Each jaw of a parallel gripper joins a finger to a driven rack. Together the two jaws must also keep the gearing below covered at every opening. The second jaw is the same piece turned half round. Datum: x 0 where the jaws butt, y 0 on the centre line, z 0 at 0.2 mm above the head's channel floor.

- Finger: seat at z 9.3; 4 mm pin, 8 long, at x 8.5; M3 screw with a 4 mm shoulder at x 19.
- Rack: top at z −4.7; 3 mm pins at (−9, 9) and (7, 9); M2.5 screws at (−4.5, 14) and (6, 14).
- Head: channel 22 wide. With the jaws closed, the room under its floor is x ±26.3, y ±20.5, ceiling z 0, with 4 mm screws at (±25.5, ±18).
- Travel 13 mm outward, without touching the head.
- Load: 103 N outward at z 60.6.
- 1,000 a year.

Covering the gearing decides the shape. A block 26 x 21.6 x 9.3 mm carries the finger, and a 4.5 mm thick tail runs 26 mm inward, on one side of the centre line. At full opening the jaws are 26 mm apart, so each tail just reaches the other jaw, and the two tails form the floor. Beyond x −12 the tail narrows to 13 mm, which clears the head's screws when closed.

The block joins the tail over 10 x 10.7 mm. Bending there is 103 × 60.6/(10.7 × 10²/6) = 35 MPa, low for 7075-T6. The jaw is milled from bar and hard anodised, with the pin holes and the finger screw's hole plugged: a coat of 0.05 mm would narrow them by about as much, and spoil their fits.

The pin holes are 0.02 mm undersize, so the pins stay in the jaw when a finger comes off. The M3 thread's mouth is reamed to 4 mm for 2.4 mm, to seat the screw's shoulder. The rack screws' heads sink 2.7 mm, below the sliding seam.

The model, in CadQuery:

```python
"""Jaw."""

from math import radians, tan
import cadquery as cq

CLEARANCE = {2: 2.4, 2.5: 2.9, 3: 3.4, 4: 4.5}
COUNTERBORE = {2: 4.2, 2.5: 5.5, 3: 6, 4: 7.5}
REAM_RUNOUT = 0.6
DRILL_POINT = 140
PIN_TIGHT = 0.02  # a pin pressed into aluminium has its hole reamed so much under size
EDGE = 0.5
LEAD_IN = 0.3
CHANNEL_W = 22
STROKE = 26
SEAM = 0.2  # a jaw touches neither the head nor the other jaw's tail
JAW_L, JAW_W, JAW_H = 26, CHANNEL_W - 2 * SEAM, 9.3
RACK_END = 10
RACK_SLOT_AT, RACK_HOLE_AT = (-9, 9), (7, 9)  # the rack has a slot for one dowel and a round hole for the other; the jaw's own holes are both round
RACK_DOWELS, RACK_SCREWS = [RACK_SLOT_AT, RACK_HOLE_AT], [(x, 14) for x in (-4.5, 6)]
RACK_DOWEL = 3
TAIL_SEAT = 2.5
RACK_SCREW_M = 2.5
RACK_SCREW_SINK = 2.7
TAIL_T, TAIL_W, TAIL_STEP, TAIL_BACK, TAIL_R = 4.5, 13, -12, 19, 4.5
TAIL_Z = -SEAM - TAIL_T
TAIL_OUTLINE = [(-STROKE, SEAM / 2, 0), (RACK_END, SEAM / 2, 0), (RACK_END, TAIL_BACK, 1), (TAIL_STEP, TAIL_BACK, 1),
                (TAIL_STEP, TAIL_W, TAIL_R), (-STROKE, TAIL_W, 1)]
FINGER_DOWEL, FINGER_DOWEL_X = 4, 8.5
FINGER_SCREW_M, FINGER_SCREW_X = 3, 19
FINGER_DOWEL_L = 8
SHOULDER_D = 4
SHOULDER_SEAT = 2.4


def point_length(d):
    """The height of a drill's cone."""
    return d / 2 / tan(radians(DRILL_POINT / 2))


def ream_drill(d):
    """The drill that goes before a reamer."""
    return round(d - 0.2, 1)


def stepped_hole(d, depth, drill, drill_depth):
    """The room of a blind hole under z = 0: finished to depth, drilled further."""
    return (
        cq.Workplane("XZ")
        .polyline([(0, 0), (0, -drill_depth - point_length(drill)), (drill / 2, -drill_depth), (drill / 2, -depth),
                   (d / 2, -depth), (d / 2, 0)])
        .close()
        .revolve(360, (0, 0), (0, 1))
    )


def reamed_hole(d, depth):
    return stepped_hole(d, depth, ream_drill(d), depth + REAM_RUNOUT)


finger_seat, rack_seat = reamed_hole(FINGER_DOWEL - PIN_TIGHT, FINGER_DOWEL_L / 2), reamed_hole(RACK_DOWEL - PIN_TIGHT, TAIL_SEAT)
shoulder_seat = reamed_hole(SHOULDER_D, SHOULDER_SEAT)

jaw = (
    cq.Workplane("XY")
    .box(JAW_L, JAW_W, JAW_H, centered=(False, True, False))
    .edges("|Z and >X").chamfer(EDGE)
    .faces(">Z").edges().chamfer(LEAD_IN)
    .cut(finger_seat.translate((FINGER_DOWEL_X, 0, JAW_H)))
    .faces(">Z").workplane(origin=(FINGER_SCREW_X, 0, JAW_H)).hole(FINGER_SCREW_M)
    .cut(shoulder_seat.translate((FINGER_SCREW_X, 0, JAW_H)))
)

# The tail, a seam lower than the sole, with screws and dowels to the rack
seam = (
    cq.Workplane("XY", origin=(0, SEAM / 2, -SEAM))
    .box(RACK_END, JAW_W / 2 - SEAM / 2, SEAM, centered=False)
)
tail = (
    cq.Workplane("XY", origin=(0, 0, TAIL_Z))
    .polyline([corner[:2] for corner in TAIL_OUTLINE])
    .close()
    .extrude(TAIL_T)
)
for x, y, radius in TAIL_OUTLINE:
    if radius:
        tail = tail.edges(cq.selectors.NearestToPointSelector((x, y, TAIL_Z + TAIL_T / 2))).fillet(radius)

jaw = (
    jaw.union(seam)
    .union(tail)
    .copyWorkplane(cq.Workplane("XY", origin=(0, 0, -SEAM)))
    .pushPoints(RACK_SCREWS)
    .cboreHole(CLEARANCE[RACK_SCREW_M], COUNTERBORE[RACK_SCREW_M], RACK_SCREW_SINK)
)
for x, y in RACK_DOWELS:
    jaw = jaw.cut(rack_seat.rotate((0, 0, 0), (1, 0, 0), 180).translate((x, y, TAIL_Z)))

result = jaw
```
